Between the knee and the ankle of a small walking robot, this link joins two servo-driven axes that lie parallel, 89 mm apart. At each axis it bolts to two round hubs, 19 mm across, whose faces stand 22 mm either side of the leg's middle. Each hub has four M2 threads on a 14 mm circle and a centre screw with a head of up to 6.9 mm. From the knee axis: the knee's drive is 37 mm wide, stays within 16 mm in front and below, and swings its long end through the rear as the knee bends 120°. The thigh's cheeks lie in the same planes as this link's; at 120° their rounded corner comes to 15.5 mm behind the knee axis, 15.4 mm below it. The ankle's drive is equally wide and reaches 39 mm from the ankle axis at the front. Its flat top, 36 mm above that axis with the leg straight, runs about 50 mm to the rear, and the ankle turns this rear end up toward the link by 50°. Either servo can stall at 3.4 N m, applied to one side only, and the leg carries 29 N. One shape should fit both legs, 2,000 a year.

Both drives need the space between the hubs, and the rear as well. That leaves a channel that is open at the back, with its web in front. It is laser-cut from 1.5 mm 5052-H32 and bent twice, and its symmetry lets it fit either leg.

The web runs only from 11.5 to 46 mm below the knee axis. Its upper edge is then 17 mm from that axis, clear of the 16 mm drive, and its lower edge 44.8 mm from the ankle axis, against 39. Two slots of 26 x 7 lighten it.

The rear of the ankle's drive sets the web's length. With the ankle turned up by 50°, the lower edge stands 12.5 sin 50° + 43 cos 50° = 37.2 mm from the ankle axis, square to the drive's flat top at 36 mm, which leaves 1.2 mm. A web only 2 mm longer would come to 35.9 mm and touch.

The cheeks are rounded at 11 mm about each axis and widen to 23 mm behind the axis line in between. Just below the knee they stay narrow, and clear the thigh's cheeks by about 0.6 mm at 120°.

At a stall, four screws on a 7 mm radius carry 3400/(4 x 7) = 121 N each. On 2 x 1.5 mm of sheet that is 40 MPa. An 8 mm hole clears each centre screw.

CAD program (FreeCAD, mm):

```python
"""Shin."""

import math
import FreeCAD as App
import Part
from FreeCAD import Vector

T = 1.5
R = T  # inside bend radius: one thickness
M2_CLEAR = 2.2
STANDARD_HALF = 15
HORN_CIRCLE = 14
TALL = 7
CHEEK_R, CHEEK_HOLE = 11, 8
LEG_SPAN = STANDARD_HALF + TALL
SHIN = 89
SHIN_TOP, SHIN_BOTTOM, SHIN_SLOTS, SHIN_SLOT = 11.5, 46, (23, 37.5), (26, 7)


def side(y, z):
    """A point on the inner face of the right cheek."""
    return Vector(LEG_SPAN, y, z)


def profile(*corners):
    """The edges of an open line through the corners; an inner corner's third number is its radius."""
    edges = []
    start = side(*corners[0])
    for before, (y, z, radius), after in zip(corners, corners[1:-1], corners[2:]):
        corner = side(y, z)
        u = (side(*before[:2]) - corner).normalize()
        v = (side(*after[:2]) - corner).normalize()
        angle = u.getAngle(v) / 2
        reach = radius / math.tan(angle)
        middle = corner + (u + v).normalize() * (radius / math.sin(angle) - radius)
        edges.append(Part.LineSegment(start, corner + u * reach).toShape())
        edges.append(Part.Arc(corner + u * reach, middle, corner + v * reach).toShape())
        start = corner + v * reach
    edges.append(Part.LineSegment(start, side(*corners[-1])).toShape())
    return edges


def holes(points, d):
    return [Part.makeCylinder(d / 2, T, side(y, z), Vector(1, 0, 0)) for y, z in points]


def slot(a, b, width, normal):
    """A slot between the centres a and b, one thickness deep along the normal."""
    along = (b - a).normalize() * (width / 2)
    across = normal.cross(along)
    wire = Part.Wire([
        Part.LineSegment(a - across, b - across).toShape(),
        Part.Arc(b - across, b + along, b + across).toShape(),
        Part.LineSegment(b + across, a + across).toShape(),
        Part.Arc(a + across, a - along, a - across).toShape(),
    ])
    return Part.Face(wire).extrude(normal * T)


def horn_points(x=0, y=0):
    r = HORN_CIRCLE / 2
    return [(x + r, y), (x, y + r), (x - r, y), (x, y - r)]


def horn_holes(x=0, y=0):
    """Four screws on the horn's circle, and a way through to its centre screw."""
    return holes(horn_points(x, y), M2_CLEAR) + holes([(x, y)], CHEEK_HOLE)


face, half = -CHEEK_R - R, LEG_SPAN - R

# front wall
web = Part.makeBox(2 * half, T, SHIN_BOTTOM - SHIN_TOP, Vector(-half, face - T, -SHIN_BOTTOM))
reach = (SHIN_SLOT[0] - SHIN_SLOT[1]) / 2
web = web.cut([slot(Vector(-reach, face, -s), Vector(reach, face, -s), SHIN_SLOT[1], Vector(0, -1, 0))
               for s in SHIN_SLOTS])

# bend from the front wall to the right cheek
end = Part.Face(Part.makePolygon([
    Vector(half, face, -SHIN_BOTTOM),
    Vector(half, face, -SHIN_TOP),
    Vector(half, face - T, -SHIN_TOP),
    Vector(half, face - T, -SHIN_BOTTOM),
    Vector(half, face, -SHIN_BOTTOM),
]))
bend = end.revolve(Vector(half, -CHEEK_R, 0), Vector(0, 0, 1), 90)

# right cheek, with a round end about each axis
outline = [
    Part.LineSegment(side(-CHEEK_R, 0), side(-CHEEK_R, -SHIN)).toShape(),
    Part.Arc(side(-CHEEK_R, -SHIN), side(0, -SHIN - CHEEK_R), side(CHEEK_R, -SHIN)).toShape(),
]
outline += profile((CHEEK_R, -SHIN), (14, -83, 4), (19, -79, 3), (23.5, -57, 3), (20, -50, 4), (15, -16, 20),
                   (CHEEK_R, 0))
outline.append(Part.Arc(side(CHEEK_R, 0), side(0, CHEEK_R), side(-CHEEK_R, 0)).toShape())
cheek = Part.Face(Part.Wire(outline)).extrude(Vector(T, 0, 0))

cutters = []
for axis in (0, -SHIN):
    cutters += horn_holes(0, axis)
cutters.append(slot(side(9, -22), side(14, -56), 4, Vector(1, 0, 0)))
cutters += holes([(-2, -25), (-2, -39)], 3.2)
cutters += holes([(10, -76)], 4)
cheek = cheek.cut(cutters)

flanges = [bend, cheek]
flanges += [f.mirror(Vector(0, 0, 0), Vector(1, 0, 0)) for f in flanges]
shin = web.multiFuse(flanges).removeSplitter()

result = shin
Part.show(result)
```
